Under a stack of thermal plates, water may leak from hose unions and exhaust air has to change direction. One part should handle both. The datum is the stack's axis at deck level, x toward the back.

- Space: between walls 250 mm apart, x from -127 to 160, 23 mm high.
- Water: up to 4 L/min falls behind x = 0. The deck has a 40 mm drain hole at (26, -94).
- Keep dry and open: a cable way of 41 x 64 mm centred on (138.5, -87), and a 20 mm wire hole at (121, 110). A sealing grommet closes the wire hole round its wires, and a chute under the deck leads what drips straight down the cable way clear of the electrics.
- Exhaust comes down a tube, 28 mm outside and 25 inside, at (143, 83). It must reach a pipe of 44 mm bore, flush with the deck, at (-30, -40).
- Traces of solvent and primer vapour; about 23 °C round the part, and 55 °C or more in the exhaust air: four ovens at up to 200 °C give 8 L/min each, into some 145 L/min of air from round the plates, which the ovens warm too.
- 30 a year.

Water on top and air underneath fit into one 20 mm polypropylene plate, milled from both sides. It resists the vapours, and at this number no mould is worth making. It bears about 90 °C. If the air from round the plates were at 23 °C, the exhaust would be at (32 x 200 + 145 x 23) / 177 = 55 °C; with that air at 65 °C it is at 89 °C. So the exhaust must be measured with all four ovens at 200 °C, and if it is above 90 °C, the plate must be milled from aluminium instead.

The upper side has a basin 7 mm deep behind x = 0. Rims about 4 mm wide keep the water from the wire hole, and the plate's corner is cut away round the cable way. The rims hold back only what lands in the basin: the corner round the wire hole is flat, and what drips there is kept out by the grommet, which must be in place before water is let in. A 36 mm hole drains it. As a weir, 1.7 x 0.113 m x 0.005^1.5 gives about 4 L/min with the water 5 mm deep, so the rim isn't reached.

The underside has a flue 44 mm wide and 10 deep, from the tube to the exhaust pipe. Its 440 mm² is close to the tube's 491, and 3 mm of floor remains between air and water. The tube stands in a recess level with the basin's floor.

The model, in CadQuery:

```python
"""Tower pan. Its basin catches what a water union loses, keeps it from both cable ways, and drains through the deck. The flue in its underside joins the exhaust tube (STACK in the names below) to the exhaust pipe."""

import math

import cadquery as cq


def grid(dx, dy, about=(0, 0)):
    """The corners of a rectangle dx by dy; two points if one of the sizes is 0."""
    return sorted({(about[0] + i * dx / 2, about[1] + j * dy / 2) for i in (-1, 1) for j in (-1, 1)})


SHELF_X = (-127, 160)
TOWER_INSIDE = 250
TOWER_WAYS, TOWER_WAY, HEATER_WAY = grid(0, 174, (138.5, 0)), (41, 64), 20
HEATER_RISER = (121, 110)
TOWER_EXHAUST = (-30, -40)
STACK_AT = (143, 83)
STACK_D = 28
STACK_WALL = 1.5
PAN_T, PAN_FLOOR, PAN_RIM, PAN_FLUE, PAN_FLUE_END = 20, 13, 4, (44, 10), (133, 74)
PAN_DRAIN, PAN_DRAIN_D = (26, -94), 36  # takes 4 L/min at 5 deep


def holes(d, span, at):
    """The cutter of a round vertical hole."""
    return cq.Workplane("XY", origin=(*at, span[0])).circle(d / 2).extrude(span[1] - span[0])


front, back, side = SHELF_X[0] + 0.5, SHELF_X[1] - 0.5, TOWER_INSIDE / 2 - 0.5
way_x, way_y = TOWER_WAYS[0][0] - TOWER_WAY[0] / 2, TOWER_WAYS[0][1] + TOWER_WAY[1] / 2
dry_x, dry_y, edge = HEATER_RISER[0] - HEATER_WAY / 2 - PAN_RIM, STACK_AT[1] - STACK_D / 2 - 3, side - PAN_RIM

part = (
    cq.Workplane("XY")
    .polyline([(front, -side), (way_x, -side), (way_x, way_y), (back, way_y), (back, side), (front, side)])
    .close()
    .extrude(PAN_T)
    .edges("|Z")
    .edges(cq.selectors.NearestToPointSelector((way_x, way_y, PAN_T / 2)))
    .fillet(8)
)

basin = (
    cq.Workplane("XY", origin=(0, 0, PAN_FLOOR))
    .polyline([(0, -edge), (way_x - PAN_RIM, -edge), (way_x - PAN_RIM, way_y + PAN_RIM), (back - PAN_RIM, way_y + PAN_RIM),
               (back - PAN_RIM, dry_y), (dry_x, dry_y), (dry_x, edge), (0, edge)])
    .close()
    .extrude(PAN_T - PAN_FLOOR)
    .edges("|Z")
    .fillet(7)
)

flue_x, flue_y = PAN_FLUE_END[0] - TOWER_EXHAUST[0], PAN_FLUE_END[1] - TOWER_EXHAUST[1]
flue = (
    cq.Workplane("XY", origin=(TOWER_EXHAUST[0] + flue_x / 2, TOWER_EXHAUST[1] + flue_y / 2, 0))
    .slot2D(math.hypot(flue_x, flue_y) + PAN_FLUE[0], PAN_FLUE[0], math.degrees(math.atan2(flue_y, flue_x)))
    .extrude(PAN_FLUE[1])
)

result = (
    part.cut(basin)
    .cut(flue)
    .cut(holes(STACK_D - 2 * STACK_WALL, (0, PAN_T), STACK_AT))
    .cut(holes(STACK_D + 0.1, (PAN_FLOOR, PAN_T), STACK_AT))
    .cut(holes(HEATER_WAY, (0, PAN_T), HEATER_RISER))
    .cut(holes(PAN_DRAIN_D, (0, PAN_T), PAN_DRAIN))
)
```
